Between a lighter's flint and the spring that feeds it, a small follower is needed, 300 a year. It slides in a Ø2.6 bore behind a flint 2.4 mm in diameter, advances 4 mm as the flint wears, and passes on 7 N at first and 3 N at the end. The spring is of 0.35 mm wire, 2.35 mm outside and 1.65 mm inside, and when the owner draws it out from the rear the follower has to come with it, through the same bore and its flint dust.

A spring pressing straight on the flint would bear on one side of its end coil and could catch on broken flint. The follower gives the flint a flat, full-width face of Ø2.4, with 0.2 mm of play in the bore for dust. Its head is 2.5 mm long, a little more than its diameter, so it cannot tip far and jam.

To come out with the spring it has a stem 1.75 mm in diameter and 1.2 mm long. That is 0.1 mm over the spring's inside, so the end coils grip it. A 0.2 mm chamfer starts the stem into the coils.

Brass slides well on the bore, does not rust and is quick to turn. The loads are tiny, so it needs no hardening or plating.

CAD program (CadQuery, mm):

```python
"""Flint tip."""

import cadquery as cq

LEAD_IN = 0.2
FLINT_D = 2.4
TIP_LENGTH, STEM_D, STEM_LENGTH = 2.5, 1.75, 1.2  # the stem is tight in the spring's end coils, so that the tip comes out with the spring


def turned(*outline):
    """A round piece about z, from its half section as (diameter, z)."""
    return (
        cq.Workplane("XZ")
        .polyline([(d / 2, z) for d, z in outline])
        .close()
        .revolve(360, (0, 0, 0), (0, 1, 0))
    )


STEM = [(0, -STEM_LENGTH), (STEM_D - 2 * LEAD_IN, -STEM_LENGTH), (STEM_D, LEAD_IN - STEM_LENGTH), (STEM_D, 0)]

result = turned(*STEM, (FLINT_D, 0), (FLINT_D, TIP_LENGTH), (0, TIP_LENGTH))
```
